At the tip of each drone arm this piece holds two 68 mm motors back to back, and nine are needed a year. From the rotor axis at mid-height, the arm's end lies 44 mm toward the hub, with a 27 mm square bore and vertical M4 holes at 52 and 79 mm; the motors' 3 mm plates lie 18 mm above and below, with M3 holes 39.5 mm toward the hub and 8 mm to each side, and 41 mm out at 56 degrees either side of the outward direction, where each of two guards also has a horizontal M3 cross bolt. Three 2.8 mm leads come in from each flank of the arm and all six leave at the outer end, the motors' screw heads stand between the plates on a 25 mm circle, and the pair lifts 58 N with up to 1.6 N m from one motor.

Screw heads and six leads need the middle free, so the body is an open drum, 72 mm outside, 66 mm inside and 36 mm high. It supports the plates around the motors' rims. I mill it from 6061-T6 from both sides, in one piece with its tongue.

The tongue is 26.6 mm square and 43 mm long, a 0.4 mm play fit in the arm. The taller neck stops against the arm's end. Lift gives 58 x 44 = 2,550 N mm there, under 1 MPa, so a 14 mm cross hole can lighten the tongue between its bolts.

Two round lugs, 11 mm across, carry the guards. Each has the cross bolt at mid-height and an M3 thread in both faces. With their drilled ends these threads stop 5.3 mm short of the cross bolt. Radii of 8.5 mm blend neck and lugs into the drum.

The leads enter through 14 mm holes beside the neck and leave together through an 18 mm hole at the outer end. On a sharp edge, vibration can wear through a lead's insulation and stop a motor in flight, so the edges of all three holes are rounded to a 1 mm radius, inside and outside the drum.

The model, in CadQuery:

```python
"""Motor mount."""

import math
import cadquery as cq

ROTOR_R = 405
CLEAR = {2.5: 2.7, 3: 3.4, 4: 4.5}  # clearance holes by thread
ARM_S = 30
ARM_SPAN = (78, 361)
MOUNT_D, MOUNT_WALL, MOUNT_H, NECK_BLEND_R = 72, 3, 36, 8.5
NECK_X = ARM_SPAN[1] - ROTOR_R
TONGUE_S, TONGUE_L, TONGUE_BOLT_XS, TONGUE_HOLE_D = 26.6, 43, (-79, -52), 14
TONGUE_HOLE_X = sum(TONGUE_BOLT_XS) / 2
NECK_SCREW, NECK_THREAD_L = (-39.5, 8), 9
PHASE_HOLES = [(0, 18), (135, 14), (-135, 14)]  # angle round the drum and diameter
PHASE_EDGE_R = 1  # spares the leads' insulation
GUARD_SPLAY = 56
GUARD_BOLT_R = 41
EAR_R = 5.5


def polar(r, degrees):
    return r * math.cos(math.radians(degrees)), r * math.sin(math.radians(degrees))


EARS = [polar(GUARD_BOLT_R, s * GUARD_SPLAY) for s in (1, -1)]
NECK_SCREWS = [(NECK_SCREW[0], s * NECK_SCREW[1]) for s in (1, -1)] + EARS
TONGUE_BOLTS = [(x, 0) for x in TONGUE_BOLT_XS]


def mount_outline():
    """The drum with its neck, and a lug for each guard."""
    # The corners between the neck's end and the lugs' centres are the roots of neck and lugs
    roots = cq.selectors.BoxSelector((NECK_X + 1, -MOUNT_D / 2, -1), (EARS[0][0], MOUNT_D / 2, 1))
    return (
        cq.Sketch()
        .circle(MOUNT_D / 2)
        .push([(NECK_X / 2, 0)])
        .rect(-NECK_X, TONGUE_S)
        .reset()
        .push(EARS)
        .circle(EAR_R)
        .reset()
        .clean()
        .vertices(roots)
        .fillet(NECK_BLEND_R)
        .reset()
    )


mount = (
    cq.Workplane("XY", origin=(0, 0, -MOUNT_H / 2))
    .placeSketch(mount_outline())
    .extrude(MOUNT_H)
    .union(cq.Workplane("XY", origin=(NECK_X - TONGUE_L / 2, 0, 0)).box(TONGUE_L, TONGUE_S, TONGUE_S))
    .edges("|Z and <X")
    .chamfer(1)
)

bores = (
    cq.Workplane("XY", origin=(0, 0, -MOUNT_H / 2))
    .circle(MOUNT_D / 2 - MOUNT_WALL)
    .pushPoints(TONGUE_BOLTS)
    .circle(CLEAR[4] / 2)
    .extrude(MOUNT_H)
)
mount = mount.cut(bores)
mount = mount.cut(cq.Workplane("XZ", origin=(TONGUE_HOLE_X, 0, 0)).cylinder(ARM_S, TONGUE_HOLE_D / 2))

guard_bolt = cq.Workplane("XZ", origin=(GUARD_BOLT_R, 0, 0)).cylinder(4 * EAR_R, CLEAR[3] / 2)
for s in (1, -1):
    mount = mount.cut(guard_bolt.rotate((0, 0, 0), (0, 0, 1), s * GUARD_SPLAY))

for angle, d in PHASE_HOLES:
    phase_hole = cq.Workplane("XY").circle(d / 2).extrude(MOUNT_D / 2 + 1)
    mount = mount.cut(phase_hole.rotate((0, 0, 0), (0, 1, 0), 90).rotate((0, 0, 0), (0, 0, 1), angle))

screws = (
    cq.Workplane("XY", origin=(0, 0, MOUNT_H / 2))
    .pushPoints(NECK_SCREWS)
    .circle(1.5)
    .extrude(-NECK_THREAD_L)
    .pushPoints(NECK_SCREWS)
    .circle(1.25)
    .extrude(-(NECK_THREAD_L + 2))
)
mount = mount.cut(screws).cut(screws.rotate((0, 0, 0), (1, 0, 0), 180))


def on_drum_wall(edge):
    c = edge.Center()
    return math.hypot(c.x, c.y) < MOUNT_D / 2 + 0.1 and abs(c.z) < MOUNT_H / 2 - 1


# The phase holes' edges are the only curved ones on the drum's wall between its end faces
mount = mount.edges().filter(lambda e: e.geomType() != "LINE" and on_drum_wall(e)).fillet(PHASE_EDGE_R)

result = mount
```
